Front half of the skin round a mobile robot's base. Datum: the floor under the machine's centre; nose toward −x, z up, mm.

- Surrounds a chassis plate at z 20 to 30: corner centres (−293, ±164), radius 138, nose at x −452. Two feet, bonded inside the half at (−265, ±289), slide onto pins in the plate and hold the lower edge.
- Its roof lies on a frame at z 152, with M5 threads at (−305, ±150). The rear half meets it at x 0.
- It must slide off forwards under a cover at z 156.5, past posts Ø40 at (−110, ±228), a 76 square scanner at x −410 and cables in a 152 × 200 hatch at x −220.
- Openings: wheels Ø173 at x 0, z 75; corner lamps 78 × 12, z 114, 49° round each corner; button tubs 90 × 37, z 74, 70° round; window 64 × 20, z 80; bumper lead Ø6 at x −118, z 40, left.
- Headlight recess through (y, z) ±(63, 70), (77, 98), (236, 118), (255, 47), dipping to z 62 at the centre.
- Splashes, knocks. 100 a year.

A shell this large at 100 a year suits vacuum forming: one mould side, and 4 mm ABS that takes knocks. The walls lean in by 2.4 mm over their 124 mm height, about 1.1°, so that the part leaves the mould. The roof's edge is a broad chamfer with 6 mm roundings.

The 4 mm is the finished wall, and a 4 mm sheet does not give it. The half is open at the middle, where a mould of its own would need an end wall, and the sheet would be drawn thinner still. So it is formed as one tub with the rear half, which has the same outline, and the two are sawn apart. For each half, forming then draws about 0.27 m² of sheet out to 0.45 m² of skin, which leaves 2.4 mm on average and less in the corners. The sheet must be about 7 mm, for 4.2 mm on average, and drawn into a hollow mould, which keeps the outside true. The roof will come out thicker than the corners, so its underside must be milled to 4 mm where it is over that, or it meets the cover.

Removal shapes the roof. The slots for scanner, hatch and posts all run out to the split at the middle, so nothing that stands on the frame holds the half back. The scanner's slot is 77.2 mm wide, 0.6 clear on each side, and the posts' slots are 43. The roof's top at z 156 passes 0.5 mm under the cover.

The wall stands about 9 mm off the chassis plate. All openings are routed after forming, from above and from the sides. Two 5.5 mm holes take the roof screws. The half stops 0.5 mm short of the middle.

The part in FreeCAD (millimetres):

```python
"""Front shell."""

import math
import FreeCAD as App
import Part
from FreeCAD import Vector

CLEAR = {2: 2.4, 2.5: 2.9, 3: 3.4, 4: 4.5, 5: 5.5, 6: 6.6, 8: 9, 10: 11, 12: 13.5}
SHELL_PLAN = 293, 164, 150, 464
SHELL_Z = 20, 144, 156  # lower edge, start of the chamfer, top
SHELL_CHAMFER = 11
SHELL_WALL, SHELL_ROUND = 4, 6
SHELL_LEAN = 2.4  # draft over the wall's height
SHELL_SPLIT = 0.5  # half the gap between front and rear shell
SIDE_Y = SHELL_PLAN[1] + SHELL_PLAN[2]
SIDE_STRIP = 124 - 6, 250, 259, 1.5  # a shallow recess under the rim: its lower edge, its end there and at the rim, its floor
SIDE_STRIP = 124, 250, 259, 1.5  # a shallow recess under the rim: its lower edge, its end there and at the rim, its floor
NOSE_EDGE = [(63, 70), (77, 98), (236, 118), (255, 47)]  # y, z of the recess round the headlights
NOSE_CHIN = 62
BROW = 45, 133, 127, 2.5  # half width, height at its ends and its middle, depth
WINDOW = (64, 20, 80)
LAMP_ANGLE = 49
LAMP_Z = 114
LAMP_L = 78
LAMP_H = 12
POCKET_ANGLE = 70
POCKET_Z = 74
POCKET_L = 90
POCKET_H = 37
POCKET_R = 9
BUMPER_LEAD = 118, 40, 6  # x, z and diameter of the hole for its cable
SCANNER_X = 410
SCANNER_W = 76
WHEEL_D = 150
WHEEL_W = 42
WHEEL_FACE = 325
AXLE_Z = WHEEL_D / 2
ARCH_R = WHEEL_D / 2 + 3.5, 86.5, 90  # inside, opening in the shell, outside
SHELL_SCREWS = (305, 150)
RISERS = (110, 228)
RISER_D = 40
HATCH_X, HATCH = 220, (152, 200, 15)  # the cables' hatch: x of its middle; length, width and corner radius


def polar(r, angle):
    return r * math.cos(math.radians(angle)), r * math.sin(math.radians(angle))


def prism(place, face, start, end, r=0):
    """A face carried along the z axis of a placement, with its corners rounded to r."""
    solid = face.extrude(Vector(0, 0, end - start))
    if r:
        solid = solid.makeFillet(r, [e for e in solid.Edges if e.BoundBox.ZLength > 1])
    return solid.transformed((place * App.Placement(Vector(0, 0, start), App.Rotation())).toMatrix())


def rectangle(w, h, at=(0, 0)):
    x, y = at
    return figure([(x - w / 2, y - h / 2), (x + w / 2, y - h / 2), (x + w / 2, y + h / 2), (x - w / 2, y + h / 2)])


def slot(length, width):
    r = width / 2
    x = length / 2 - r
    return Part.Face(Part.Wire([
        Part.LineSegment(Vector(-x, -r, 0), Vector(x, -r, 0)).toShape(),
        Part.Arc(Vector(x, -r, 0), Vector(x + r, 0, 0), Vector(x, r, 0)).toShape(),
        Part.LineSegment(Vector(x, r, 0), Vector(-x, r, 0)).toShape(),
        Part.Arc(Vector(-x, r, 0), Vector(-x - r, 0, 0), Vector(-x, -r, 0)).toShape(),
    ]))


def disc(r, at=(0, 0)):
    return Part.Face(Part.Wire([Part.Circle(Vector(*at, 0), Vector(0, 0, 1), r).toShape()]))


def figure(points):
    return Part.Face(Part.makePolygon([Vector(x, y, 0) for x, y in [*points, points[0]]]))


def arched(points, middle):
    """A figure whose last side is an arc through a middle point."""
    points = [Vector(x, y, 0) for x, y in points]
    arc = Part.Arc(points[-1], Vector(*middle, 0), points[0]).toShape()
    return Part.Face(Part.Wire(Part.makePolygon(points).Edges + [arc]))


def bow(plan):
    """Distance from the centre of a plan's end arc to a corner's centre, and the angle at which the two arcs meet."""
    x, y, r, apex = plan
    reach = ((apex - x - r) ** 2 + y * y) / (2 * (apex - x - r))
    return reach, math.degrees(math.asin(y / reach))


def on_corner(plan, angle, out=0):
    """A point of the rear right corner, out from the plan; angle 90 is where the side begins."""
    x, y = polar(plan[2] + out, angle)
    return plan[0] + x, plan[1] + y


def outline(plan, out=0, z=0):
    """Straight sides, round corners and bowed ends."""
    meet = bow(plan)[1]
    end, mid, side = (on_corner(plan, angle, out) for angle in (meet, (meet + 90) / 2, 90))
    edges = []
    for s in (1, -1):
        def at(x, y):
            return Vector(s * x, s * y, z)

        edges += [
            Part.Arc(at(end[0], -end[1]), at(plan[3] + out, 0), at(*end)).toShape(),
            Part.Arc(at(*end), at(*mid), at(*side)).toShape(),
            Part.LineSegment(at(*side), at(-side[0], side[1])).toShape(),
            Part.Arc(at(-side[0], side[1]), at(-mid[0], mid[1]), at(-end[0], end[1])).toShape(),
        ]
    return Part.Wire(edges)


def lean(z):
    low, rim, _ = SHELL_Z
    return SHELL_LEAN * ((low + rim) / 2 - z) / (rim - low)


def hull(inset=0, past=0):
    """The solid that the shell encloses, inset from its outer face."""
    low, rim, top = SHELL_Z
    ease = inset * math.tan(math.radians(22.5))
    solid = Part.makeLoft([outline(SHELL_PLAN, lean(low - past) - inset, low - past),
                           outline(SHELL_PLAN, lean(rim) - inset, rim - ease),
                           outline(SHELL_PLAN, lean(rim) - SHELL_CHAMFER - ease, top - inset)], True, True)
    level = [e for e in solid.Edges
             if abs(e.Vertexes[0].Z - e.Vertexes[-1].Z) < 0.01 and e.Vertexes[0].Z > low + 1]
    return solid.makeFillet(SHELL_ROUND - inset, level)


def upright(origin, out):
    """A placement whose z axis looks outward and whose y axis points up."""
    up = Vector(0, 0, 1)
    return App.Placement(origin, App.Rotation(up.cross(out), up, out, "ZXY"))


def corner_face(angle, z, sy):
    """A placement that touches a front corner of the shell and looks outward; its y axis points up."""
    (x, y), (nx, ny) = on_corner(SHELL_PLAN, angle), polar(1, angle)
    return upright(Vector(-x, sy * y, z), Vector(-nx, sy * ny, 0))


NOSE = upright(Vector(-SHELL_PLAN[3], 0, 0), Vector(-1, 0, 0))


def side_face(sy):
    return upright(Vector(0, sy * SIDE_Y, AXLE_Z), Vector(0, sy, 0))


def nose_recess():
    """The recess round the headlights, as seen from ahead."""
    return arched([*NOSE_EDGE, *[(-y, z) for y, z in reversed(NOSE_EDGE)]], (0, NOSE_CHIN))


def brow():
    half, ends, middle, _ = BROW
    top = SHELL_Z[2] + 10
    return arched([(half, ends), (half, top), (-half, top), (-half, ends)], (0, middle))


def side_strip(sy):
    """It runs out in the wheel opening and over the rim."""
    low, short, long, _ = SIDE_STRIP
    rim, top = SHELL_Z[1:]
    points = [(30, low), (short, low), (short + (long - short) * (top - low) / (rim - low), top), (30, top)]
    return figure([(sy * x, z - AXLE_Z) for x, z in points])


def shell_windows():
    """What is routed out of the shell from the sides: (name, placement, face, corner radius, depth)."""
    cuts = []
    for sy in (1, -1):
        cuts += [
            ("wheel opening", side_face(sy), disc(ARCH_R[1]), 0, SIDE_Y - WHEEL_FACE + WHEEL_W + 3),
            ("side strip", side_face(sy), side_strip(sy), 5.5, SIDE_STRIP[3]),
            ("lamp slot", corner_face(LAMP_ANGLE, LAMP_Z, sy), slot(LAMP_L, LAMP_H), 0, 13),
            ("pocket opening", corner_face(POCKET_ANGLE, POCKET_Z, sy), rectangle(POCKET_L, POCKET_H), POCKET_R, 14),
        ]
    x, z, d = BUMPER_LEAD
    return cuts + [
        ("bumper lead", side_face(-1), disc(d / 2, (-x, z - AXLE_Z)), 0, 6),
        ("headlight recess", NOSE, nose_recess(), 5.5, 66),
        ("window", NOSE, rectangle(*WINDOW[:2], (0, WINDOW[2])), 3.5, 7),
        ("brow", NOSE, brow(), 3.5, BROW[3]),
    ]


SCANNER_WAY = SCANNER_W + 1.2


def roof_openings():
    """Slots for scanner, hatch and risers. They are open toward the other half, so that a half slides off lengthwise under the cover"""
    def open_slot(x, width, r, y=0):
        face = rectangle(x + r + 2, width, (-(x - r - 2) / 2, y))
        return prism(App.Placement(), face, SHELL_Z[2] - 7, SHELL_Z[2] + 1, r)

    return [open_slot(HATCH_X + HATCH[0] / 2, *HATCH[1:]),
            open_slot(SCANNER_X + SCANNER_WAY / 2, SCANNER_WAY, 4.6),
            *[open_slot(RISERS[0] + RISER_D / 2 + 1.5, RISER_D + 3, RISER_D / 2, sy * RISERS[1]) for sy in (1, -1)]]


def roof_holes():
    x, y = SHELL_SCREWS
    return [Part.makeCylinder(CLEAR[5] / 2, SHELL_WALL + 2, Vector(-x, sy * y, SHELL_Z[2] - SHELL_WALL - 1))
            for sy in (1, -1)]


part = hull().cut(hull(SHELL_WALL, 1))
part = part.common(Part.makeBox(500, 700, 200, Vector(-500 - SHELL_SPLIT, -350, 0)))
for _, place, face, r, depth in shell_windows():
    part = part.cut(prism(place, face, -depth, 5, r))
for tool in roof_openings() + roof_holes():
    part = part.cut(tool)

result = part.removeSplitter()
Part.show(result)
```
